On top of a robot's turning neck spindle sits the servo that tilts the head. Design the piece between them. Heights are from the tilt axis, which runs sideways.

- Spindle: a spigot 24.9 mm across and 15 mm high, starting at -67 mm, with a 21 mm bore for two flat leads.
- At -67 mm the piece also rests on a bearing's inner ring. It may touch nothing beyond 28.5 mm across there, for the first 3 mm.
- Servo: 28.5 mm wide fore and aft, 34 mm along the axis, tail down to -35.25 mm, with its front and rear edges rounded by 3 mm. M2.5 threads in its front and rear faces, 28 mm below the axis and 6 mm either side of the middle. Plug sockets in both ends.
- Two links, 24 mm wide, swing on the horns by 20 degrees each way, from 19 mm either side of the middle.
- Head 1.2 kg. Pan and tilt servos both stall at 4.1 N m.
- Plugs of 10 x 5 mm must pass. Ten a year, indoors.

A round socket below, a square pocket above and a cable way between them make this a natural piece for sintered PA12.

The socket is 25.1 mm across and 15.5 mm deep, which leaves 0.1 mm round the spigot for adhesive. At pan stall the bond sees 4.1 / 0.01245 = 330 N over 1,170 mm2, or 0.3 MPa. Its foot is 28.5 mm across for the first 4 mm, so it rests on the inner ring alone.

Above, the body widens to 52 mm and holds the servo's lower 20 mm. The pocket has 0.3 mm of play fore and aft, and a flared mouth. Two screws on each face hold the servo, but they can't close the play: the walls are up to 11 mm thick and rooted 7 mm below the screws, so drawing one in by 0.3 mm takes thousands of newtons, and the PA12 under a screw's head yields at about 450 N. With the gap left empty, one pair of screws would carry the tilt torque. Above its rounded tail edge the case bears on the wall only 4.25 mm below them, so they would see up to 4.1 / 0.00425 = 960 N, or 480 N each, which is too much for the PA12. A steel shim, 34 x 20 mm with two 2.9 mm holes in line with the servo's threads, therefore fills the gap on the -y side before the screws there go in. It is nominally 0.3 mm thick, but a sintered pocket varies by tenths, so screw the servo to the +y wall first, measure each gap with a feeler gauge and pick the shim to suit. Then the pocket's walls take the tilt torque, and the small screws mainly clamp.

Both ends are cut away above -20 mm, so the links swing free. A way 11 mm wide lets the plugs out of the bore on the +x side only; from there the leads climb outside the body, and a slot of the same width in each end of the pocket lets a plug into the servo's socket.

CAD program (OpenSCAD, mm):

```openscad
// Neck yoke. Bonded over the pan spindle; the tilt servo stands in its pocket, with its axis at the origin.

$fn = 96;
eps = 0.01;

clear = 2.9;  // clearance hole, M2.5
cap_head = 4.5;  // ISO 4762, M2.5
lead_in = 0.5;

// Medium servo, the case of an XM430
servo_width = 28.5;
servo_tail = 35.25;
servo_height = 34;
servo_row = 28;  // last row of screws, from the axis
servo_gap = 6;

pocket_play = 0.3;
plug_room = 11;  // width of every way for a servo's plug of 10 x 5
servo_stand = 2.5;  // printed wall under the head of a servo's screw
bearing_width = 7;  // 6805, two with a spacer between them
bearing_gap = 10;
pack = 2 * bearing_width + bearing_gap;
abutment = 28.5;
tube_bore = 25;
bond = 15;
tilt_z = 1135;
stand_z = 1044;

foot = stand_z + pack - tilt_z;
seat = -servo_tail;
top = -15;
shoulder = -20;
side = servo_height / 2 + pocket_play;
gap = [-servo_width / 2 - pocket_play, servo_width / 2];  // a steel shim fills the play, on the -y side
plug = [-plug_room / 2, plug_room / 2];

// A box between two x, two y and two z.
module block(x, y, z) {
    translate([x[0], y[0], z[0]])
        cube([x[1] - x[0], y[1] - y[0], z[1] - z[0]]);
}

// Clearance hole through a printed wall, and a well for the head.
module screw_seat(grip, room = 60) {
    translate([0, 0, -grip - 0.5])
        cylinder(d = clear, h = grip + 0.5 + eps);
    cylinder(d = cap_head + 0.7, h = room);
}

// The pocket's open end, with a lead-in on both sides.
module mouth() {
    rotate([90, 0, 90])
        linear_extrude(2 * (side + eps), center = true)
            polygon([
                [gap[0], shoulder],
                [gap[1], shoulder],
                [gap[1], top - 2],
                [gap[1] + lead_in, top],
                [gap[1] + lead_in, top + eps],
                [gap[0] - lead_in, top + eps],
                [gap[0] - lead_in, top],
                [gap[0], top - 2]
            ]);
}

module body() {
    rotate_extrude()
        polygon([
            [tube_bore / 2 + 0.05, foot],
            [abutment / 2, foot],
            [abutment / 2, foot + 4],
            [18, foot + 4],
            [26, seat - 6],
            [26, shoulder],
            [22, top],
            [0, top],
            [0, seat - 2],
            [9, seat - 2],
            [9, foot + bond + 0.5],
            [tube_bore / 2 + 0.05, foot + bond + 0.5]
        ]);
}

difference() {
    body();

    // servo pocket
    block([-side, side], gap, [seat, 0]);
    mouth();
    block([-40, 40], plug, [seat + 2, 0]);

    // open sides above the shoulders
    block([side, 40], [-30, 30], [shoulder, 0]);
    block([-40, -side], [-30, 30], [shoulder, 0]);

    // servo screws
    for (way = [1, -1], x = [-servo_gap, servo_gap])
        translate([x, way * (servo_width / 2 + servo_stand), -servo_row])
            rotate([-90 * way, 0, 0])
                screw_seat(servo_stand);

    // cable way
    block([0, 40], plug, [foot + bond + 0.5 - eps, seat - 3]);
}
```
